- Turns the ball screw nut that lifts a robot's tool shaft.
- Datum: the nut's lower end face; depths run down.
- Nut: Ø30 end, six M3 threads on Ø24, 6.5 deep. The Ø16 shaft passes through.
- Belt: 3GT, 9 wide, 72 teeth, its middle at depth 5.5. The motor's wheel has 30 teeth and guide flanges, 55.3 mm away. Reduction 4:3.
- Above: a plate with a Ø48 bore starts 1.5 over the datum, and a fixed bearing ring 3.5 over it.
- Below: another wheel's rim at depth 13.5. Inside Ø47 that wheel is hollow, free to depth 19.5.
- Torque 0.64 N m continuous, 1.9 peak; up to 4,100 rpm, with quick reversals.
- Yearly need: 500.

Four to three from 30 teeth makes 40, which is Ø37.4 over the tips. At 1.9 N m the belt pulls with 1.9/0.0191 = 100 N, light work for 6061. Aluminium also keeps the inertia down for the reversals.

The wheel hangs under the nut. A recess Ø30 and 2 mm deep centres it on the nut's end, and 11 mm lies below that face. The teeth are 13 mm long in all, and the belt stays 1 mm inside the lower edge.

The lower face is 2.5 mm above the next wheel's rim. The M3 heads are 3 mm high, but they sit within the hollow, so they clear it.

The motor's wheel already guides the belt, so this one has no flanges. It is turned from bar, and its grooves are milled straight through. Under them, 2.6 mm of wall remains round the recess. The bore is Ø18, 1 mm clear of the shaft all round.

The model, in build123d:

```python
"""Screw pulley. z = 0 is its lower face, 11 mm under the nut's end face, and z runs up."""

import math
from typing import NamedTuple
from build123d import *

LEAD = 0.5  # lead-in chamfer
PILOT = 2  # depth of a locating recess
SHAFT_D = 16


class Belt(NamedTuple):
    """A GT belt on two pulleys."""

    pitch: float
    width: float
    teeth: int
    first: int
    second: int

    def radius(self, teeth):
        return teeth * self.pitch / (2 * math.pi)

    @property
    def centres(self):
        r1, r2, c = self.radius(self.first), self.radius(self.second), self.teeth * self.pitch / 2
        for _ in range(30):
            a = math.asin((r1 - r2) / c)
            c = (self.teeth * self.pitch - r1 * (math.pi + 2 * a) - r2 * (math.pi - 2 * a)) / (2 * math.cos(a))
        return c


class Tooth(NamedTuple):
    """The GT form: a round root, two flanks whose centres lie beyond the middle, and rounded tips."""

    land: float  # from the pitch line to the pulley's rim
    depth: float
    root_r: float
    flank_r: float
    flank_offset: float
    tip_r: float
    back: float  # from the pitch line to the belt's back


LIFT_BELT = Belt(3, 9, 72, 40, 30)  # screw nut, motor
GT = {3: Tooth(0.381, 1.14, 0.85, 1.52, 0.61, 0.25, 0.88), 5: Tooth(0.572, 1.93, 1.44, 2.54, 1.03, 0.51, 1.38)}  # the standard 3GT and 5GT forms, by pitch
SCREW_NUT_D = 30
SCREW_NUT_R = 12
SCREW_PULLEY_H = 11
UP = (0, 0, 1)
PITCH = {3: 0.5, 4: 0.7, 5: 0.8, 6: 1}
CLEAR = {3: 3.4, 4: 4.5, 5: 5.5, 6: 6.6, 8: 9}
POINT = math.tan(math.radians(20))  # height of a 140 degree drill point, for each mm of radius


class Holes(NamedTuple):
    """Like holes: their mouths, the way in, and the size. A tapped hole's d and depth are its thread's."""

    at: list
    way: tuple
    d: float
    depth: float
    kind: str = "plain"  # plain, tapped or reamed
    blind: bool = False
    counterbore: tuple = None
    countersink: float = 0

    @property
    def core(self):
        if self.kind == "tapped":
            return round(self.d - PITCH[self.d], 1)
        return self.d - 0.2 if self.kind == "reamed" and self.blind else self.d

    @property
    def drilled(self):
        if not self.blind:
            return self.depth
        return self.depth + (2.2 * PITCH[self.d] if self.kind == "tapped" else 1.2)

    def seats(self, lift=0):
        """Where a screw's head bears, lift in front of each mouth."""
        sunk = self.counterbore[1] if self.counterbore else 0
        return [Location(Plane(Vector(p) + Vector(self.way) * (sunk - lift), z_dir=-Vector(self.way))) for p in self.at]

    def threads(self):
        return [{"male": False, "d": self.d, "pitch": PITCH[self.d], "from": list(p), "to": list(Vector(p) + Vector(self.way) * self.depth)} for p in self.at]


def polar(r, angles, x=0):
    return [(x + r * math.cos(math.radians(a)), r * math.sin(math.radians(a))) for a in angles]


def ring(r, count, start=0, x=0):
    return polar(r, [start + 360 * k / count for k in range(count)], x)


def level(points, z):
    return [(x, y, z) for x, y in points]


def chamfered(corners):
    """An outline of (r, z) corners; a third number chamfers that corner."""
    out = []
    for k, (r, z, *cut) in enumerate(corners):
        here = Vector(r, z)
        ends = [here + (Vector(*corners[(k + step) % len(corners)][:2]) - here).normalized() * cut[0] for step in (-1, 1)] if cut else [here]
        out += [(p.X, p.Y) for p in ends]
    return out


def half_section(corners):
    """The face that is revolved about z."""
    return Face(Wire.make_polygon([(r, 0, z) for r, z in chamfered(corners)]))


def drill(*patterns):
    """Cuts patterns of holes into the part that is being built."""
    tools = []
    for h in patterns:
        r, core = h.d / 2, h.core / 2
        mouth = [(0, 0.2), (r, 0.2)]
        if h.counterbore:
            mouth = [(0, 2), (h.counterbore[0] / 2, 2), (h.counterbore[0] / 2, -h.counterbore[1]), (r, -h.counterbore[1])]
        elif h.countersink:
            mouth = [(0, 0.3), (h.countersink / 2 + 0.3, 0.3), (r, r - h.countersink / 2)]
        floor = [(core, -h.depth), (core, -h.drilled), (0, -h.drilled - core * POINT)] if h.blind else [(0, -h.depth)]
        tool = Solid.revolve(half_section(mouth + [(r, -h.depth)] + floor), 360, Axis.Z)
        tools += [tool.moved(Location(Plane(p, z_dir=-Vector(h.way)))) for p in h.at]
    if tools:
        add(tools, mode=Mode.SUBTRACT)


def sharp_corners(builder):
    """The vertices at which the sketch that is being built turns."""
    found, edges = [], builder.edges()
    for vertex in builder.vertices():
        ways = [e.tangent_at(end) for e in edges for end in (0, 1) if (e.position_at(end) - Vector(vertex)).length < 1e-4]
        if len(ways) == 2 and abs(ways[0].dot(ways[1])) < 0.9995:
            found.append(vertex)
    return found


def tip_radius(pitch, teeth):
    return teeth * pitch / (2 * math.pi) - GT[pitch].land


def tooth_gap(pitch, teeth):
    """The five arcs of one groove, from tip radius to tip radius, in their order round the wheel. It follows the tooth that stands on +x."""
    form, tip = GT[pitch], tip_radius(pitch, teeth)
    rise = form.root_r - form.depth + math.sqrt((form.flank_r - form.root_r) ** 2 - form.flank_offset**2)
    with BuildSketch() as groove:
        for side, mode in ((-1, Mode.ADD), (1, Mode.INTERSECT)):
            with Locations(Location((rise, side * form.flank_offset), 90 * side)):
                Circle(form.flank_r, mode=mode)
        fillet(groove.vertices().sort_by(Axis.X)[0], form.root_r)
    with BuildSketch() as wheel:
        Circle(tip)
        with PolarLocations(tip, 1, 180):
            add(groove.sketch, mode=Mode.SUBTRACT)
        fillet(sharp_corners(wheel), form.tip_r)
    return [arc.rotate(Axis.Z, 180 + 180 / teeth) for arc in wheel.edges().sort_by(Axis.Y, reverse=True) if arc.radius < tip / 2]


def grooves(pitch, teeth, z, turn=0):
    """All that lies round a pulley's teeth, out to just over their tips."""
    arcs, tip = tooth_gap(pitch, teeth), tip_radius(pitch, teeth)
    corner = arcs[0].vertices().sort_by(Axis.Y)[0]
    land = Edge.make_three_point_arc((corner.X, -corner.Y), (tip, 0), (corner.X, corner.Y))
    rim = Wire([arc.rotate(Axis.Z, turn + 360 * k / teeth) for k in range(teeth) for arc in (land, *arcs)])
    with BuildSketch(Plane.XY.offset(z)) as gaps:
        add(Face(Wire.make_circle(tip + 0.1), [rim]))
    return gaps.sketch


def pulley(section, belt, teeth, height, holes):
    with BuildPart() as wheel:
        revolve(half_section(section), Axis.Z)
        extrude(grooves(belt.pitch, teeth, 0), height, mode=Mode.SUBTRACT)
        drill(holes)
    return wheel.part


SHAFT_WAY = SHAFT_D / 2 + 1
SCREW_TIP = tip_radius(LIFT_BELT.pitch, LIFT_BELT.first)
SCREW_PULLEY = ([(SHAFT_WAY, 0, LEAD), (SCREW_TIP, 0), (SCREW_TIP, SCREW_PULLEY_H + PILOT), (SCREW_NUT_D / 2, SCREW_PULLEY_H + PILOT, LEAD), (SCREW_NUT_D / 2, SCREW_PULLEY_H), (SHAFT_WAY, SCREW_PULLEY_H)],
                LIFT_BELT, LIFT_BELT.first, SCREW_PULLEY_H + PILOT, Holes(level(ring(SCREW_NUT_R, 6), 0), UP, CLEAR[3], SCREW_PULLEY_H))

result = pulley(*SCREW_PULLEY)
```
